- Heats a 300 mm wafer chuck from inside its ceramic body, which grows by about 5×10⁻⁶/K.
- Gives at least 3 kW at 500 °C from 208 V; the supply is held to 20 A.
- Lies in a flat space 0.1 mm high, paste included, within Ø285.8.
- Datum: the chuck's axis. Current enters and leaves through two Ø6.9 pins, square to the layer, on radius 24 at ±30°.
- Two other live pins pass through the layer in Ø8 openings on radius 24 at ±150°. A gas port runs along the axis, Ø1.5 on the wafer's side of the layer and Ø3 on the other.
- Heat escapes faster at the rim and through a metal sleeve of about Ø70 behind the centre.
- Bonded in at 1,500 °C and never reached again.
- 200 a year.

Molybdenum survives the bonding heat and grows almost like the ceramic. Foil 0.05 thick leaves half the space for paste. It is laser-cut, which needs no tooling and keeps the track width even.

The track is 1.6 wide and runs in eleven rings whose radii add up to 895 mm, so it is 2π × 895 ≈ 5,600 mm long. At 500 °C that is 1.8×10⁻⁷ × 5.6 / 8×10⁻⁸ ≈ 12.6 Ω, or 3.4 kW at 16.5 A.

Current runs outward through half rings on one side and returns on the other, so both ends finish near the centre, on Ø8 lands that cover the pins. Rings are 8 mm apart over the sleeve and 7 mm at the rim, against 14 mm midway. The innermost hairpins loop round the two foreign pins. Facing hairpins stay 4.4 mm apart.

The part in CadQuery (millimetres):

```python
"""Heater."""

from math import asin, cos, degrees, radians, sin
import cadquery as cq

FILM = 0.05
HEATER_RINGS = [14, 34, 42, 54, 68, 82, 96, 110, 122, 133, 140]  # radii, closer where sleeve and rim draw heat
TRACK_W = 1.6
TURN_GAP = 6  # between facing hairpins
LEAD_ANGLE, LAND_D = 70, 8  # where the track leaves for its via, and the land on it
TERMINAL_R = 24
HEATER_ANGLE = 30


def polar(radius, angle):
    return cq.Vector(radius * cos(radians(angle)), radius * sin(radians(angle)))


HEATER_AT = [polar(TERMINAL_R, side * HEATER_ANGLE) for side in (1, -1)]


def heater_track():
    """Half rings joined by hairpins: outward on one side of the x axis, and back on the other."""
    # the lead's arc leaves the first ring at a tangent and ends at the terminal
    start = polar(HEATER_RINGS[0], LEAD_ANGLE)
    chord = HEATER_AT[0] - start
    lead_r = chord.Length**2 / (2 * chord.dot(polar(1, LEAD_ANGLE)))
    center = polar(HEATER_RINGS[0] + lead_r, LEAD_ANGLE)
    to_terminal = (HEATER_AT[0] - center).normalized()
    to_middle = (to_terminal + (start - center).normalized()).normalized()

    track = cq.Workplane("XY")
    tips = []
    for edge in (TRACK_W / 2, -TRACK_W / 2):
        tip = center + to_terminal * (lead_r - edge)
        tips.append(tip)
        track = track.moveTo(tip.x, tip.y).threePointArc(
            center + to_middle * (lead_r - edge),
            polar(HEATER_RINGS[0] + edge, LEAD_ANGLE),
        )
        for ring, (r, next_r) in enumerate(zip(HEATER_RINGS, HEATER_RINGS[1:])):
            short = degrees(asin((next_r - r + TURN_GAP) / (next_r + r)))
            angle = short if ring % 2 else 180 - short
            track = track.threePointArc(
                (0, r + edge), polar(r + edge, angle)
            ).tangentArcPoint(polar(next_r - edge, angle), relative=False)
            edge = -edge  # a hairpin swaps the inner and outer edges
        r = HEATER_RINGS[-1] + edge
        track = track.threePointArc((0, r), (-r, 0))

    # close both ends of the half track
    r = HEATER_RINGS[-1]
    half = (
        track.moveTo(tips[0].x, tips[0].y)
        .lineTo(tips[1].x, tips[1].y)
        .moveTo(-r - TRACK_W / 2, 0)
        .lineTo(-r + TRACK_W / 2, 0)
        .wire()
        .extrude(FILM)
    )
    lands = cq.Workplane("XY").pushPoints(HEATER_AT).circle(LAND_D / 2).extrude(FILM)
    return half.mirror("XZ", union=True).union(lands)


result = heater_track()
```
